- Needed: 3,000 a year, for a water pump with a face-mounted motor.
- It closes the casing behind the impeller, houses the shaft seal and carries the motor.
- Distances run forward from the motor's face.
- Motor: pilot 114.3 x 3.5 mm, four 3/8-16 screws on 149.2 mm; 25 kg, centred 0.13 m behind its face.
- Casing: joint at 67 mm, 165 mm bore, eight 5/16-18 screws on 194 mm, two solid pads on 188 mm for jacking.
- Rear wear ring: 96 mm outside, at 78 to 91 mm; 0.175 mm a side round the impeller's skirt. Impeller: disc from 96 mm, hub from 78 mm.
- Seal seat: 47.6 mm outside, at 26 to 37 mm. The seal head before it is 47 mm across, on a 31.75 mm sleeve.
- A 52 mm deflector turns at 9 to 12 mm; its drips must drain.
- 1/4 NPT port to the seal chamber.
- 12 bar, proof 18 bar, 110 °C. A 12 mm test finger must not touch moving parts.

With only 0.175 mm a side at the wear ring, motor, seal and casing must share one centre. So cover, seal chamber and motor adapter are one sand casting in grey iron. Separate pieces would add a joint and another centring error. Spigot, ring seat and seal seat are turned in one chucking.

The barrel to the motor is 122 mm outside, inside the circle of the motor screws' heads, and its bore is about 106 mm. At the casing flange the motor bends it with 25 x 9.81 x 0.18 = 44 N m, which gives less than 1 MPa.

A groove 4 x 2.3 mm in the spigot takes a 3 mm O-ring. Two tapped holes in the flange let screws push the cover off the casing.

A 6 mm way runs from the port on top through a cast column to the seal chamber. Drips leave by an opening of 26 x 22 mm underneath. A test finger can probably reach the deflector there, so the opening still needs a mesh. It begins 16.5 mm from the motor's face, and the deflector's drips land behind it, where the floor falls 0.3 mm toward the motor: with the opening alone, a puddle would stay at the motor's pilot. So a notch 8 mm wide and 7 mm deep runs across the bottom of the face toward the motor, from the bore to the rim. The pilot covers 3.5 mm of its depth, and the other 3.5 mm drain the floor. It is too narrow for the test finger, and leaves 4 mm of the flange's 11 mm. The model below still lacks the mesh.

The part in build123d (millimetres):

```python
"""Cover. Z points forward, from the motor to the casing, and Y up; z = 0 lies 108 mm in front of the motor's face."""

import math
from build123d import *

OUTLET_HEIGHT = 210  # above the axis
JOINT_X = -41  # cover on casing
MOTOR_FACE_X = -108
DRAFT = 1.2
SLOPE = math.tan(math.radians(DRAFT))
CASING_SCREW_D = 7.94
NPT_D = 13.62
NPT_TAPER = 1 / 16
NPT_DRILL = 11.1
NPT_DEPTH = 12
NPT_CHAMFER = 0.45
FLUSH_DEPTH = 18
WASHER = 1.6
RIB, RIB_EDGE, BLEND = 9, 3, 2.5
REGISTER_D = 165
CASING_CIRCLE = 194
CASING_SCREWS = 8
JACK_CIRCLE = 188
COVER_D, COVER_THICK, COVER_RIM = 236, 15, 7
BARREL_R, BARREL_BORE_R, BARREL_BLEND, ADAPTER_THICK = 61, 53, 14, 11
BARREL_RIB_R, BARREL_RIB_ANGLES = 70, (0, 90, 180)
COVER_HOLE, ADAPTER_HOLE = 9, 10.5
FLUSH_X, FLUSH_FACE, FLUSH_BOSS_R = -68, 74.5, 11.5
FLUSH_WAY, FLUSH_WAY_DEPTH = 6, 48.5
SPIGOT_LENGTH = 17
CASING_GROOVE_X = -34
CASING_GROOVE_WIDE, CASING_GROOVE_DEEP = 4, 2.3
SPIGOT_BORE_R, RING_BOSS_R, COVER_WEB_X = 75, 55.5, -45  # the cored ring behind the impeller
SEAL_ROOM_R, SEAL_ROOM_X, GLAND_R, GLAND_FLOOR = 29, -35, 36, 6
DRIP_ROOM_X, DRIP_OPENING, FLUSH_COLUMN_R, FLUSH_WEB = -43, (26, 22, 8), 8, 7
NOTCH_WIDE, NOTCH_DEEP = 8, 7  # deeper than the motor's pilot is high, so that the deflector's drips run out
SKIRT_D = 88
WEAR_RING_D = 96
WEAR_RING_LENGTH = 13
BACK_RING_X = -30
SLEEVE_D = 31.75
SPIGOT_PLAY = 0.04
SEAT_BORE, SEAT_THICK, SEAL_FACE_X = 47.6, 11, -71
GLAND_BORE = SLEEVE_D + 3
MOTOR_D = 168
PILOT_D, PILOT_HIGH, FACE_CIRCLE, FACE_SCREWS = 114.3, 3.5, 149.2, 4
MOTOR_R = MOTOR_D / 2
SEAT = (Align.CENTER, Align.CENTER, Align.MIN)
HANG = (Align.CENTER, Align.CENTER, Align.MAX)


def polar(radius, angle):
    return radius * math.cos(math.radians(angle)), radius * math.sin(math.radians(angle))


def pattern(count, first):
    """Angles at even steps round the axis."""
    return [first + k * 360 / count for k in range(count)]


def radial(angle, radius, z):
    """A plane that faces outward from the axis; its X lies along the axis."""
    return Plane((*polar(radius, angle), z), x_dir=(0, 0, 1), z_dir=(*polar(1, angle), 0))


def outline(corners, plane=Plane.XZ):
    """A face through corners (u, v) or (u, v, radius). On the default plane they are (r, z), to be revolved about Z."""
    with BuildSketch() as sketch:
        with BuildLine():
            Polyline(*[corner[:2] for corner in corners], close=True)
        make_face()
        for u, v, radius in [corner for corner in corners if len(corner) == 3]:
            fillet(sketch.vertices().sort_by_distance((u, v, 0))[0], radius)
    face = sketch.face()
    return plane * (face if face.normal_at().Z > 0 else -face)


def both_sides(corners):
    """Corners, then their mirror images about the second axis."""
    return corners + [(-u, *rest) for u, *rest in reversed(corners)]


def npt_corner(depth, inset=0):
    """A point (r, z) on the pipe thread's cone, that far under the port's face."""
    return (NPT_D - NPT_TAPER * depth) / 2 - inset, -depth


def pipe_port(drill_depth):
    """The room of a taper-tapped port, from z = 0 downward."""
    r = NPT_DRILL / 2
    with BuildPart() as port:
        revolve(outline([(0, 0), (NPT_D / 2 + NPT_CHAMFER, 0), npt_corner(NPT_CHAMFER), npt_corner(NPT_DEPTH), (r, -NPT_DEPTH), (r, -drill_depth),
                         (0, -drill_depth - 0.3 * NPT_DRILL)]), Axis.Z)
    return port.part


CASING_ANGLES = pattern(CASING_SCREWS, 180 / CASING_SCREWS)
JACK_ANGLES = pattern(2, 135)
FACE_ANGLES = pattern(FACE_SCREWS, 45)
FLUSH_PORT = radial(90, FLUSH_FACE, FLUSH_X)


def rib_flank(z, *corner):
    """A corner in the section of a drafted rib, which is widest at z = 0. The cover has none."""
    return (RIB / 2 + 0.4 - abs(z) * SLOPE, z, *corner)


RIB_SECTION = both_sides([rib_flank(z) for z in (-60, 0, 60)])


def rib(face, edge=RIB_EDGE, drafted=False):
    """A cast rib to both sides of its outline, with rounded edges. The cover's ribs are not drafted."""
    across = face.normal_at()
    with BuildPart() as web:
        extrude(face, RIB if drafted else RIB / 2, both=True)
        if drafted:
            section = outline(RIB_SECTION, Plane((0, 0, 0), x_dir=across, z_dir=across.cross(Vector(0, 0, 1))))
            extrude(section, OUTLET_HEIGHT, both=True, mode=Mode.INTERSECT)
        sides = web.faces().filter_by(GeomType.PLANE).filter_by(lambda side: abs(side.normal_at().dot(across)) > 0.9)
        fillet(sides.edges().filter_by(lambda rim: not drafted or abs(rim.center().Z) > 0.01), edge)
    return web.part


def cast_on(casting, shapes, radius=BLEND):
    """Adds shapes to a casting, with a fillet all round their roots."""
    add(shapes)
    fillet(casting.edges(Select.NEW), radius)


def cover_body():
    """Casing cover, seal chamber and motor adapter in one casting, before it is drilled."""
    back, spigot_r, flange = JOINT_X - COVER_THICK, (REGISTER_D - SPIGOT_PLAY) / 2, MOTOR_FACE_X + ADAPTER_THICK
    nose, ring_end, seat_floor = JOINT_X + SPIGOT_LENGTH, BACK_RING_X + WEAR_RING_LENGTH, SEAL_FACE_X - SEAT_THICK
    groove = [CASING_GROOVE_X + way * CASING_GROOVE_WIDE / 2 for way in (-1, 1)]
    recess = MOTOR_FACE_X + PILOT_HIGH + 1
    with BuildPart() as cover:
        outside = [(PILOT_D / 2 + 0.5, MOTOR_FACE_X), (MOTOR_R - 0.7, MOTOR_FACE_X), (MOTOR_R, MOTOR_FACE_X + 0.7), (MOTOR_R, flange, 1.5),
                   (BARREL_R, flange, 3), (BARREL_R, back + WASHER, BARREL_BLEND), (COVER_D / 2 - COVER_RIM - 1, back + WASHER),
                   (COVER_D / 2 - COVER_RIM, back), (COVER_D / 2, back, 2.5), (COVER_D / 2, JOINT_X - 0.7),
                   (COVER_D / 2 - 0.7, JOINT_X)]
        spigot = [(spigot_r, JOINT_X), (spigot_r, groove[0]), (spigot_r - CASING_GROOVE_DEEP, groove[0]),
                  (spigot_r - CASING_GROOVE_DEEP, groove[1]), (spigot_r, groove[1]), (spigot_r, nose - 2), (spigot_r - 1, nose)]
        cored_ring = [(SPIGOT_BORE_R, nose, 2), (SPIGOT_BORE_R - 1, COVER_WEB_X, 4), (RING_BOSS_R + 1.5, COVER_WEB_X, 4), (RING_BOSS_R, ring_end, 2)]
        ring_seat = [(WEAR_RING_D / 2 + 0.5, ring_end), (WEAR_RING_D / 2, ring_end - 1), (WEAR_RING_D / 2, BACK_RING_X),
                     (SKIRT_D / 2 + 1.5, BACK_RING_X)]
        seal_room = [(SKIRT_D / 2 + 1, SEAL_ROOM_X, 3), (SEAL_ROOM_R + 2, SEAL_ROOM_X, 3), (SEAL_ROOM_R, SEAL_FACE_X - 1, 2)]
        gland = [(SEAT_BORE / 2 + 0.6, SEAL_FACE_X - 1), (SEAT_BORE / 2, SEAL_FACE_X - 2.5), (SEAT_BORE / 2, seat_floor),
                 (GLAND_BORE / 2, seat_floor), (GLAND_BORE / 2, seat_floor - GLAND_FLOOR)]
        drip_room = [(GLAND_R, seat_floor - GLAND_FLOOR, 6), (GLAND_R + 2.5, DRIP_ROOM_X, 4), (BARREL_BORE_R - 1.5, DRIP_ROOM_X, 5)]
        pilot = [(BARREL_BORE_R, recess), (PILOT_D / 2, recess), (PILOT_D / 2, MOTOR_FACE_X + 0.5)]  # NEMA JM
        revolve(outline(outside + spigot + cored_ring + ring_seat + seal_room + gland + drip_room + pilot, Plane.XZ.rotated((0, 0, 300))), Axis.Z)
        for angle in BARREL_RIB_ANGLES:
            web = outline([(BARREL_BORE_R + 1, flange - 5), (BARREL_RIB_R, flange - 5), (BARREL_RIB_R, back + 7), (BARREL_BORE_R + 1, back + 7)],
                          Plane.XZ.rotated((0, 0, angle)))
            cast_on(cover, rib(web, edge=BLEND))
        # Flush port: a boss on top, and a column down to the seal chamber
        with BuildPart(mode=Mode.PRIVATE) as boss:
            with Locations(FLUSH_PORT):
                Cylinder(FLUSH_BOSS_R, FLUSH_FACE - BARREL_BORE_R - 2, align=HANG)
            fillet(boss.edges().sort_by(Axis.Y)[-1], 3)
        cast_on(cover, boss.part)
        with BuildSketch(FLUSH_PORT.offset(BARREL_BORE_R + 1 - FLUSH_FACE)):
            Circle(FLUSH_COLUMN_R)
            Rectangle(JOINT_X - FLUSH_X, FLUSH_WEB, align=(Align.MIN, Align.CENTER))
        extrude(amount=GLAND_R - BARREL_BORE_R - 4)
        fillet(cover.edges(Select.NEW), 2)
        with BuildSketch(radial(270, BARREL_R, (flange + back) / 2 - 2)):
            RectangleRounded(*DRIP_OPENING)
        extrude(amount=1.75 * (BARREL_R - BARREL_BORE_R), both=True, mode=Mode.SUBTRACT)
    return cover.part


with BuildPart() as cover:
    add(cover_body())
    with Locations(FLUSH_PORT):
        add(pipe_port(FLUSH_DEPTH), mode=Mode.SUBTRACT)
        Cylinder(FLUSH_WAY / 2, FLUSH_WAY_DEPTH, align=HANG, mode=Mode.SUBTRACT)
    with Locations((0, 0, JOINT_X)):
        with PolarLocations(CASING_CIRCLE / 2, CASING_SCREWS, CASING_ANGLES[0]):
            Cylinder(COVER_HOLE / 2, COVER_THICK, align=HANG, mode=Mode.SUBTRACT)
        with PolarLocations(JACK_CIRCLE / 2, len(JACK_ANGLES), JACK_ANGLES[0]):  # tapped for jacking the cover out
            Cylinder(CASING_SCREW_D / 2, COVER_THICK, align=HANG, mode=Mode.SUBTRACT)
    with Locations((0, 0, MOTOR_FACE_X)), PolarLocations(FACE_CIRCLE / 2, FACE_SCREWS, FACE_ANGLES[0]):
        Cylinder(ADAPTER_HOLE / 2, ADAPTER_THICK, align=SEAT, mode=Mode.SUBTRACT)
    with Locations((0, 0, MOTOR_FACE_X)):  # drain notch across the bottom of the face, from the bore to the rim
        Box(NOTCH_WIDE, MOTOR_R + 1, NOTCH_DEEP, align=(Align.CENTER, Align.MAX, Align.MIN), mode=Mode.SUBTRACT)

result = cover.part
```
